Background: the head of a talking toy robot is two white halves that meet at y = 0. This is the back half; it carries the loudspeaker and closes the head. Dimensions run from the head's centre, with the back toward +y.

- Front half: four 4.4 mm bosses reach back to y −12.5 at x ±13, z −18, and to y −14 at x ±14.5, z 14.5. Screws are 2.2 × 8, driven from behind. Its rim has a lip 0.8 mm high.
- Loudspeaker: 28 mm across, 5 mm deep, rim front at y 26.5, sounding backward, glued.
- Half the seats for two 22.4 mm ear discs (flange 25.4 mm, x 32 to 33) and a 44 mm cap (brim 47.7 mm, z 20.1 to 21).
- Body: neck ring of 21.9 mm bore, z −32 to −30, with a 3.1 mm notch at the back. The head must not turn.
- Six leads pass down the neck.
- 110 N may press on the cap.

Yearly need: 100,000.

This half has to reach the front half's bosses, which end 12.5 and 14 mm ahead of the seam. Four 7 mm tubes therefore run forward from the skin past the seam. Each ends in a socket 1.5 mm deep round its boss, which locates the halves, and each has a 4.7 mm well for the screw head.

It is moulded in ABS, 1.6 mm thick. The wells, the sound holes and the speaker seat all lie along y, so the tool needs no slides for them. A ring with a 28.3 mm bore centres the speaker, and a step at y 26.5 stops it. Behind it are 19 holes of 2.4 mm, in rings of 1, 6 and 12, about 86 mm² in all.

The half spigot below fits the neck ring, and a 2.8 mm key in the notch keeps the head from turning. The spigot's 18.4 mm opening passes the leads. A step in the rim takes the front half's lip.

CAD program (CadQuery, mm):

```python
"""Head rear."""

import math
import cadquery as cq


def tan(degrees):
    return math.tan(math.radians(degrees))


WALL = 1.6  # shells
DRAFT = 1  # walls along the pull, degrees
FINE = 0.6  # draft of ribs, posts and bores, degrees
SHUT = 3  # lean of windows and slots where the mould shuts steel on steel, degrees
ROOT_R = WALL / 4
PLAY = 0.15  # between mouldings that sit in each other
LEAD_IN = 0.5  # chamfer at the mouth of a socket
SKIN, LIP, LIP_PLAY = 0.8, 0.8, 0.1  # stepped seams: the wall outside the step, the lip's height and its play
HEAD_Z, HEAD_R = 167, 33.5
CHEEK_X = 25  # where the ball runs into the ear cones
EAR_X, EAR_RIM_R, EAR_R = 35, 16.5, 11.2
CAP_R = 22
CHIN_Z, CHIN_R, CHIN_SLOPE = 137.7, 14.5, 10  # where the chin's flat cone meets the neck; degrees
SPIGOT_R, SPIGOT_Z, FLANGE_R, FLANGE_Z, NECK_KEY = 10.8, 133.1, 13, 135, 2.8  # the head's spigot, which the body's halves trap
GROOVE_R = 0.6
THROUGH = 2.5
HEAD_HOLE = 4.7
BOSS_D = 4.4
TUBE_D = 7
SOCKET = 1.5
HEAD_SCREWS = [(hand * x, z, y) for x, z, y in ((13, -18, -12.5), (14.5, 14.5, -14)) for hand in (-1, 1)]  # x, z; y where tube and boss meet
SPEAKER_D = 28
SPEAKER_Y = 26.5
GRILLE = ((0, 1), (4.5, 6), (9, 12))


def post(root, tip, d, draft=FINE):
    """A round post or bore, d across at its tip and wider toward its root."""
    way = cq.Vector(tip) - cq.Vector(root)
    if not draft:
        solid = cq.Solid.makeCylinder(d / 2, way.Length, cq.Vector(root), way)
    else:
        solid = cq.Solid.makeCone(d / 2 + way.Length * tan(draft), d / 2, way.Length, cq.Vector(root), way)
    return cq.Workplane(obj=solid)


def turned(points, origin=(0, 0, 0), axis=(0, 0, 1), start=50):
    """A solid of revolution from (radius, height) points."""
    base = cq.Plane(origin, None, axis)
    out = base.xDir * math.cos(math.radians(start)) + base.yDir * math.sin(math.radians(start))
    plane = cq.Plane(origin, out, out.cross(base.zDir))
    return cq.Workplane(plane).polyline(points).close().revolve(360, (0, 0), (0, 1))


def window(root, tip, d):
    """A round opening that the seam halves; its end is coned, for the mould to shut on."""
    way = cq.Vector(tip) - cq.Vector(root)
    points = [(0, 0), (d / 2, 0), (d / 2, way.Length), (0, way.Length + d / 2 * tan(SHUT))]
    return turned(points, root, way.toTuple(), start=0)


def facing(y, z=0):
    """A sketch plane at y that looks to the rear, with z as in the product."""
    return cq.Plane((0, y, z), (-1, 0, 0), (0, 1, 0))


def seat_hole(mouth, floor, d, draft=0, lead=LEAD_IN):
    """A blind seat for a boss or a pin, d across at its floor, with a lead-in."""
    way = cq.Vector(floor) - cq.Vector(mouth)
    r = d / 2 + (way.Length - lead) * tan(draft)
    points = [(0, -0.5), (r + lead, -0.5), (r + lead, 0), (r, lead), (d / 2, way.Length), (0, way.Length)]
    return turned(points, mouth, way.toTuple())


def head_form(wall=0):
    r, x, rim = HEAD_R - wall, EAR_X - wall, EAR_RIM_R - wall
    cheek = CHEEK_X * r / HEAD_R
    h = math.sqrt(r * r - cheek * cheek)
    return (
        cq.Workplane("XZ")
        .transformed(rotate=(50, 0, 0))  # puts the surfaces' seams in the front half
        .moveTo(-x - 0.7, 0)
        .lineTo(-x + 0.4, rim - 1.2)
        .threePointArc((-x + 0.8, rim - 0.2), (-x + 1.6, rim + 0.5))
        .lineTo(-cheek, h)
        .threePointArc((0, r), (cheek, h))
        .lineTo(x - 1.6, rim + 0.5)
        .threePointArc((x - 0.8, rim - 0.2), (x - 0.4, rim - 1.2))
        .lineTo(x + 0.7, 0)
        .close()
        .revolve(360, (0, 0), (1, 0))
    )


def chin(radius, lift=0):
    """A point of the flat cone under the head."""
    return radius, CHIN_Z + (radius - CHIN_R) * tan(CHIN_SLOPE) + lift


def flange_top(radius, lift=0):
    return radius, FLANGE_Z - (radius - SPIGOT_R) * tan(4) + lift


def neck_key():
    # Keeps the head from turning
    low, high = FLANGE_Z - 1, CHIN_Z + 0.5
    length = FLANGE_R - 0.2 - (SPIGOT_R - 1)
    grow = 2 * length * tan(DRAFT)
    return (
        cq.Workplane(facing(SPIGOT_R - 1, (low + high) / 2 - HEAD_Z))
        .rect(NECK_KEY + grow, high - low + grow)
        .extrude(length, taper=DRAFT)
    )


def head_room():
    """The room in the head, less the ledges for neck, cap and ears."""
    room = (
        head_form(WALL)
        .cut(turned([(0, -36), chin(0, 2 - HEAD_Z), chin(21, 2 - HEAD_Z), (21, -36)]))  # the head's floor
        .cut(turned([(21.5, 18.6), (21.5, 19.7), (28, 20.4), (28, 17.8)]))  # ledge under the cap
    )
    for hand in (-1, 1):
        room = room.cut(turned([(11.5, 30.6), (11.5, 31.65), (20, 32.7), (20, 29.5)], axis=(hand, 0, 0)))  # ledge behind the ear
    # where the outer sides of the ledges meet the skin
    room = room.edges().filter(lambda e: 20 < e.Center().z < 20.2 or 32 < abs(e.Center().x) < 32.2).fillet(ROOT_R)
    # For ears, cap and wires
    ear = window((32, 0, 0), (37, 0, 0), 2 * (EAR_R + PLAY))
    return (
        room.union(ear)
        .union(ear.mirror("YZ"))
        .union(window((0, 0, 21), (0, 0, 35), 2 * (CAP_R + PLAY)))
        .union(window((0, 0, -24), (0, 0, -36), 2 * (SPIGOT_R - WALL)))
    )


def head_blank():
    """The ball with its flat chin and its spigot."""
    spigot = [(0, SPIGOT_Z), (SPIGOT_R - WALL - 1, SPIGOT_Z), (FLANGE_R, SPIGOT_Z + 0.2), flange_top(FLANGE_R), flange_top(SPIGOT_R), chin(SPIGOT_R, 1), chin(0, 3)]
    return (
        head_form()
        .cut(turned([chin(0, -HEAD_Z), chin(22, -HEAD_Z), (22, -36), (0, -36)]))
        .union(turned([(r, z - HEAD_Z) for r, z in spigot]))
        .edges("%CIRCLE")
        .filter(lambda e: abs(e.radius() - SPIGOT_R) < 0.01)
        .fillet(GROOVE_R)
    )


def rebate(half):
    """The room in this half's rim for the front half's lip: it runs from the cap to the chin, and leaves room for the ears."""
    outline = head_form().intersect(half).faces("<Y").wires().val().translate(cq.Vector(0, -LIP, 0))

    def inset(by):
        return cq.Workplane(facing(-LIP)).add(outline).toPending().offset2D(-by).extrude(2 * LIP + LIP_PLAY)

    return (
        inset(SKIN)
        .cut(inset(WALL + 0.6))
        .cut(cq.Workplane().box(80, 10, 2 * EAR_R + 4))
        .cut(cq.Workplane().box(36, 10, 10).translate((0, 0, -30)))
        .cut(cq.Workplane().box(50, 10, 14).translate((0, 0, 28)))
    )


def at_lower_root(edge):
    """Where the two lower screws' tubes stand on the skin; the upper two run into the cap's ledge."""
    p = edge.positionAt(0.5)
    x, z, _ = HEAD_SCREWS[1]
    return p.y > 15 and abs(math.hypot(abs(p.x) - x, p.z - z) - TUBE_D / 2) < 0.5


rear = cq.Workplane().box(80, 40, 80).translate((0, 20, 0))
r = SPEAKER_D / 2
seat = turned(
    [(r - 2, 33), (r - 2, SPEAKER_Y), (r + PLAY, SPEAKER_Y), (r + 2 * PLAY, SPEAKER_Y - 2), (r + 1.3, SPEAKER_Y - 2), (r + 1.5, 33)],
    axis=(0, 1, 0),
)
room = (
    head_room()
    .cut(seat)
    .edges("not |Y")
    .filter(lambda e: e.Center().y > SPEAKER_Y + 0.5)
    .fillet(ROOT_R)
)
shell = head_blank().intersect(rear).cut(room)

# screw tubes, from the outside to a socket for the other shell's boss
skin = head_form(WALL / 2)
for x, z, y in HEAD_SCREWS:
    shell = (
        shell.union(post((x, 30, z), (x, y - SOCKET, z), TUBE_D).intersect(skin))
        .cut(post((x, 35, z), (x, y + WALL, z), HEAD_HOLE))
        .cut(post((x, y + WALL + 1, z), (x, y - 1, z), THROUGH, 0))
        .cut(seat_hole((x, y - SOCKET, z), (x, y, z), BOSS_D + PLAY, 1))
    )
shell = shell.edges().filter(at_lower_root).fillet(ROOT_R)

for radius, count in GRILLE:  # sound holes
    shell = shell.cut(cq.Workplane(facing(28)).polarArray(radius, 0, 360, count).circle(1.2).extrude(7))

shell = shell.union(neck_key()).cut(rebate(rear))

result = shell
```
